Each motor pod on a spraying drone has an open trough beside the motor, where the speed controller's capacitors and the motor's plug lie. A lid is wanted that keeps out spray and comes off in the field. From the rotor's axis, along the arm toward the body, the trough runs out to 80 mm; it is 46 mm wide, with 7 mm corners. Heights are from its rim. The plug, 8 mm along the arm and 22 mm across, is centred 67 mm out and stands 2.5 mm above the rim. M3 threads open in the rim 67 mm out and 17 mm to each side. The motor's fixed flange is 89 mm across and 6 mm high; above it, from 7.5 mm up, a ring of the same diameter spins. Sun, chemicals and a warm controller below; 12,000 a year.

The lid has to follow a straight-sided trough on three sides and a round motor on the fourth. At 12,000 a year I mould that shape in one shot. Glass-filled nylon stands the warmth and stays stiff with a 2 mm wall.

Toward the motor the lid ends in an arc of 90 mm diameter at the rim, 0.5 mm from the fixed flange. The arc widens to 92 mm at the top, so it stands about 1 mm from the ring where that begins to spin. Left bare, the 0.5 mm gap at the flange opens straight into the trough, over some 44 mm, and lets spray in. So I have a strip of closed-cell EPDM foam, 1 mm thick and 4 mm high, glued along the whole foot of the arc; the fixed flange squeezes it to 0.5 mm at the rim and 0.8 mm at its top edge, and it ends 3.5 mm below the spinning ring. The lid is set down 1 mm farther from the motor and slid in along the rim, so that the strip doesn't drag down the ring; it comes off the same way.

The lid is 12 mm high, which leaves 7.5 mm free above the plug. Its sides lean by 3° to leave the mould, and the top edge is rounded by 2 mm. Two wells, 6.6 mm wide at the bottom, sink the screw heads to a 2 mm floor, so short screws reach the rim. Their walls stop just short of the plug's ends.

The model, in CadQuery:

```python
"""Controller cover. A lid over the controller's capacitors, shaped round the motor; z = 0 is the trough's rim, x = y = 0 the rotor's axis, and the body lies toward -x."""

import cadquery as cq

CLEAR = {2.5: 2.9, 3: 3.4, 4: 4.5, 5: 5.5}  # clearance holes
NOSE_X = -80
NOSE_W = 46
COVER_H = 12
COVER_WALL = 2
COVER_HOLE = CLEAR[3]
COVER_SCREWS = [(NOSE_X + 13, y) for y in (-17, 17)]
MOTOR_D = 89


def rod(at, d, length, end_d):
    """An upright cone, for a boss or bore in the open part."""
    return cq.Workplane(obj=cq.Solid.makeCone(d / 2, end_d / 2, length, cq.Vector(*at)))


def cover_block(inset, radius, height):
    """The cover's plan, moved inward and with rounded corners, drawn up with draft."""
    plan = (
        cq.Sketch()
        .rect(-20 - NOSE_X - 2 * inset, NOSE_W - 2 * inset)
        .vertices()
        .fillet(radius)
    )
    return (
        cq.Workplane("XY", origin=((NOSE_X - 20) / 2, 0, 0))
        .placeSketch(plan)
        .extrude(height, taper=3)
    )


def cover_room():
    room = cover_block(COVER_WALL, 5, COVER_H - COVER_WALL)
    room = room.cut(rod((0, 0, 0), MOTOR_D + 1 + 2 * COVER_WALL, COVER_H, MOTOR_D + 3 + 2 * COVER_WALL))
    for x, y in COVER_SCREWS:
        room = room.cut(rod((x, y, 0), 10.4, COVER_H, 11.2))
    return room


cover = cover_block(0, 7, COVER_H).faces(">Z").edges().fillet(2)
cover = cover.cut(rod((0, 0, 0), MOTOR_D + 1, COVER_H, MOTOR_D + 3))  # a foam strip, 1 thick and 4 high, is glued along the foot of this arc
cover = cover.cut(cover_room())
for x, y in COVER_SCREWS:  # wells for the screw heads
    cover = cover.cut(rod((x, y, COVER_WALL), 6.6, COVER_H, 7.2))
cover = cover.cut(
    cq.Workplane("XY").pushPoints(COVER_SCREWS).circle(COVER_HOLE / 2).extrude(COVER_WALL)
)

result = cover
```
